This cross wall closes the battery bay of a guided tug, indoors. x runs from the tug's middle (+ is left), z from the ground.

- Stand on the floor plate, top at z = 31, 6 mm thick, with slots 30.4 long at x = ±100.
- Support the deck: underside at z = 216 out to x = ±110, then falling 5°.
- Meet a side rail whose inner face is at x = -243.5. Above z = 179, stay inside the cover's skirt, whose inner face is at x = 214 on the left and x = -247.5 on the right.
- Pass three cable bundles in grommets for 35 mm holes, at x = 0 and ±70, z = 192.
- Catch the battery's latch bolt: x 221.5 to 231.5, z 157 to 167, reaching 6 mm past the front face. It moves up to 4 mm inward on shutting, and pulls outward with up to 600 N.
- Let an 8 mm driver through at x = 234, z = 43 and 145.
- 60 a year.

All of this lies in one plane, so a flat laser-cut plate of S235 does it without a fold. It is welded into the frame and coated with it.

At 4 mm thick, it lets the bolt reach 2 mm beyond the back face. The catch is a window of 15 x 14 mm. It leaves 1 mm outside the bolt, so the door shuts without rattling far, and 4 mm inside for the inward movement. Outside the window 11 mm of plate remain. Over a 14 mm span, 600 N bends this strip at 26 MPa at most.

Two tabs, 5 mm deep, locate the plate and stay inside the 6 mm floor. The sides run up to z = 176 at x = ±243.5, then step in to ±203. The left side needs this to clear the skirt, and the right is cut alike. The level crown carries the deck, and the shoulders fall away below its slopes, so only the crown has to fit. Two 10 mm holes pass the driver.

The model, in CadQuery:

```python
"""Rear bulkhead."""

import math
import cadquery as cq

SHEET = 3
WEB = 4
PLATE = 6
TAB_W = 30
TAB_H = 5
HALF_W = 252.5
GROUND = 25
FLOOR_Z = GROUND + PLATE
WALL_TOP = 176
DECK_Z = 219
CROWN_X = 110
SLOPE = 5
FALL = math.tan(math.radians(SLOPE))
UNDER_Z = DECK_Z - SHEET
RETURN_SCREWS = [(234, 43), (234, 145)]
DRIVER_HOLE = 10
PULL_Z = 169
PULL_DEEP = 20
BOLT_W = 10
BOLT_DROP = 7
PLUG_GAP = 4
BAY_FLANGE_X = 209
FLOOR_X = 243.5
BULKHEAD_TAB_X = 100
GROMMET_HOLE = 35
DUCT_X = 70
DUCT_Z = 192
BOLT_SINK = PULL_DEEP + 1  # from the door's face to the latch's bolt


def both_ways(points):
    """A half outline at +x, and its mirror image on the way back."""
    return [*points, *[(-x, y) for x, y in points[::-1] if x]]


def drop(x):
    """How far the cover lies below its crown at x."""
    return max(abs(x) - CROWN_X, 0) * FALL


DUCTS = (-DUCT_X, 0, DUCT_X)


def bulkhead():
    """A bulkhead of the bay, with its tabs and cable ways; its crown carries the deck."""
    step = BAY_FLANGE_X - 6
    return (
        cq.Workplane("XZ")  # a plate is extruded back from it, toward +y
        .polyline(both_ways([(FLOOR_X, FLOOR_Z), (FLOOR_X, WALL_TOP), (step, WALL_TOP), (step, UNDER_Z - drop(step) - 4), (CROWN_X - 5, UNDER_Z)]))
        .close()
        .extrude(-WEB)
        .pushPoints([(x, FLOOR_Z - TAB_H / 2) for x in (-BULKHEAD_TAB_X, BULKHEAD_TAB_X)])
        .rect(TAB_W, TAB_H)
        .extrude(-WEB)
        .pushPoints([(x, DUCT_Z) for x in DUCTS])
        .circle(GROMMET_HOLE / 2)
        .cutBlind(-WEB)
    )


latch_slot = cq.Sketch().rect(BOLT_W + PLUG_GAP + 1, BOLT_W + 4).vertices().fillet(1)

plate = (
    bulkhead()
    .pushPoints(RETURN_SCREWS)  # a driver reaches the left panel's screws through these
    .circle(DRIVER_HOLE / 2)
    .cutBlind(-WEB)
    .center(HALF_W - BOLT_SINK - (BOLT_W + PLUG_GAP - 1) / 2, PULL_Z - BOLT_DROP)  # the battery's latch catches here, with room for the buffers to give
    .placeSketch(latch_slot)
    .cutBlind(-WEB)
)

result = plate
```
